- Closes the near side of a robot's upper arm at the elbow, over plugs that are opened for service.
- Datum: z along the arm from the shoulder axis, x across, depth from the arm's middle plane. The elbow axis is at z = 305.
- The arm's open rim lies 50 mm deep and carries foam, 1 mm thick when squeezed. The opening starts at z = 226, where the arm spans x = -55 to 32, and ends in a 55 mm radius round the elbow axis.
- Below the opening the arm's skin lies 64 mm deep, with 9 mm rounded edges. The cover should carry on flush.
- M3 threads: four at 47 mm from the elbow axis, at 0, 60, 120 and 180°; two at z = 243, x = -47 and 29.5.
- The tallest plug reaches 60.1 mm deep.
- Indoors, drips, no load. 400 a year.

Flush outside and clear of the plugs inside: those two demands fix the wall. The skin is at 64 mm and the plugs end at 60.1, so a 2.5 mm wall leaves 1.4 mm over the tallest.

It is an ABS moulding, since the sides need the arm's own curves and 9 mm edges, and the six screws need wells. The sides carry 1.5° of draft, as the arm's do.

- **Screws:** each has a 5.6 mm collar that passes the foam and bears on the casting, which fixes the squeeze at 1 mm. The heads sit on 2.5 mm floors in 6.2 mm wells.
- **Lower end:** it stops 0.4 mm short of the arm at the rim and leans 3° away for draft, so the gap widens to 1.1 mm at the skin. This butt joint has no foam, and left open it would let drips in on plugs that carry 200 V. A bead of neutral-cure silicone therefore fills it from the foam on one side to the foam on the other, pressed in and wiped flush once the screws are tight, and cures for a day before the arm is used. For service the power is switched off first. The bead is then cut with a blade set to 3 mm, which passes the 2.5 mm wall and stays 0.9 mm off the tallest plug, and a new one is laid when the cover is back on.

The model, in CadQuery:

```python
"""Elbow cover."""

import math
import cadquery as cq

UPPER_L = 305
COVER_WALL = 2.5
DRAFT = 1.5
GASKET_GAP = 1
CLEAR = 3.4
BARREL_R, ELBOW_R, ARM_EDGE = 58, 56, 9
ARM = [(0, 0, BARREL_R), (143, 150, -120), (83, 186, -60), (0, UPPER_L, ELBOW_R)]
ARM_Y = 64
ARM_RIM = 50
NEAR_COVER_Z = 226
ELBOW_SCREW_R, ELBOW_LOW_SCREWS = 47, [(-47, 243), (29.5, 243)]


def turned(angle, r=1):
    return r * math.cos(math.radians(angle)), r * math.sin(math.radians(angle))


def outline(circles):
    """The closed band round the circles, on the parting plane at y = 0."""
    ends, starts = [], []
    for k, (x, z, r) in enumerate(circles):
        nx, nz, nr = circles[(k + 1) % len(circles)]
        lean = math.asin((nr - r) / math.hypot(nx - x, nz - z))
        angle = math.degrees(math.atan2(nz - z, nx - x) - lean) - 90
        dx, dz = turned(angle)
        ends.append((x + r * dx, z + r * dz))
        starts.append((nx + nr * dx, nz + nr * dz))
    band = cq.Workplane("XZ").moveTo(*ends[0])
    for start, end in zip(starts, ends[1:] + ends[:1]):
        band = band.lineTo(*start).tangentArcPoint(end, relative=False)
    return band.close()


def arm_skin(inset=0):
    """The near half of the arm, with draft and a rounded edge, drawn in by inset."""
    return (
        outline([(x, z, r - inset) for x, z, r in ARM])
        .extrude(ARM_Y - inset, taper=DRAFT)
        .faces("<Y")
        .edges()
        .fillet(ARM_EDGE - inset)
    )


ELBOW_COVER_SCREWS = [
    (x, z + UPPER_L) for x, z in (turned(k * 60, ELBOW_SCREW_R) for k in range(4))
] + ELBOW_LOW_SCREWS

WELL_FLOOR, WELL, COLLAR = 2.5, 6.2, 5.6
RIM = ARM_RIM + GASKET_GAP


def seats(offset=0):
    """The screw places at an offset from the rim, looking out."""
    return (
        cq.Workplane("XZ", origin=(0, -RIM, 0))
        .workplane(offset=offset)
        .pushPoints(ELBOW_COVER_SCREWS)
    )


def cones(d, taper, length, offset=0):
    """Drafted pins that start with diameter d at the screw places."""
    pin = cq.Solid.makeCone(d / 2, d / 2 + length * math.tan(math.radians(taper)), length)
    return seats(offset).eachpoint(lambda loc: pin.moved(loc), True)


# the lower end stands 0.4 off the arm and leans 3 degrees; a bead of silicone fills that gap at assembly
low_z = NEAR_COVER_Z + 0.4
space = (
    cq.Workplane("YZ")
    .polyline([
        (-RIM, low_z),
        (-RIM - 40, low_z + 40 * math.tan(math.radians(3))),
        (-RIM - 40, 400),
        (-RIM, 400),
    ])
    .close()
    .extrude(99, both=True)
)

bosses = cones(WELL + 5, 1, 30)
wells = cones(WELL, 1, 30, WELL_FLOOR)
collars = seats(-GASKET_GAP).circle(COLLAR / 2).extrude(GASKET_GAP + 0.5)
screw_holes = seats(-GASKET_GAP - 1).circle(CLEAR / 2).extrude(WELL_FLOOR + GASKET_GAP + 2)

room = arm_skin(COVER_WALL).cut(bosses)

result = (
    arm_skin()
    .intersect(space)
    .cut(room)
    .union(collars)
    .cut(wells)
    .cut(screw_holes)
)
```
